- Rear pivot of the linear drive that moves a patient's thumb.
- Datum: outer face of the plastic bracket that carries it, distances along the pin in mm.
- Bracket: solid from 0 to 9, open from 9 to 16.6, then a second cheek from 16.6 to 20. One straight 3.00 hole runs through both.
- A metal eye, 7 wide with a 3.05 hole, turns on the pin in the opening, by a few degrees only.
- The eye pushes with up to 70 N across the pin.
- The pin must not turn or creep out, and must not stand proud of the bracket. It goes in from the side of the datum, at final assembly.
- Indoors. 50 a year.

With the 70 N taken at the middle of a 7.6 mm opening, the bending is 70 × 7.6 / 4 = 133 N·mm, about 50 MPa in a 3 mm pin. Steel does that easily and plastic wouldn't, so I turn it from 303 stainless, solid.

The pin is exactly as long as the bracket is thick, 20 mm, so both ends finish flush. Most of it is 2.98, which slides through both cheeks and the eye without scraping them.

Only the last 2.2 mm is knurled, to 3.025. That end goes in last and bites into the thick side of the bracket, where there are 9 mm of plastic, and the second cheek's hole stays clean. The bite is only 0.0125 a side, and plastic relaxes, so a drop of cyanoacrylate on the knurl keeps the pin from turning or creeping out. Chamfers of 0.3 lead the pin in. A knurl along the whole length would broach both of the bracket's holes on the way, and its ridges would then wear the eye.

The model, in build123d:

```python
"""Long pin. Its leading end, z = 0, lies 20 from the bracket's datum face, and z = 20 lies at that face."""

from build123d import *

pin_d = 3
long_pin_length = 20
pin_body, knurl_d, knurl_length = pin_d - 0.02, pin_d + 0.025, 2.2  # a straight knurl, with a drop of cyanoacrylate, keeps each pin in its plastic
lead_chamfer = 0.3


def turned(*profile):
    """A piece of revolution about Z through (diameter, z)."""
    with BuildPart() as piece:
        with BuildSketch(Plane.XZ):
            Polygon(*[(d / 2, z) for d, z in profile])
        revolve(axis=Axis.Z)
    return piece.part


def pin_profile(length):
    """A pin that leads with z = 0 and is knurled at its other end."""
    start, end = length - lead_chamfer - knurl_length, length - lead_chamfer
    return [(0, 0), (pin_body - 2 * lead_chamfer, 0), (pin_body, lead_chamfer), (pin_body, start - 0.2), (knurl_d, start), (knurl_d, end), (knurl_d - 2 * lead_chamfer, length), (0, length)]


result = turned(*pin_profile(long_pin_length))
```
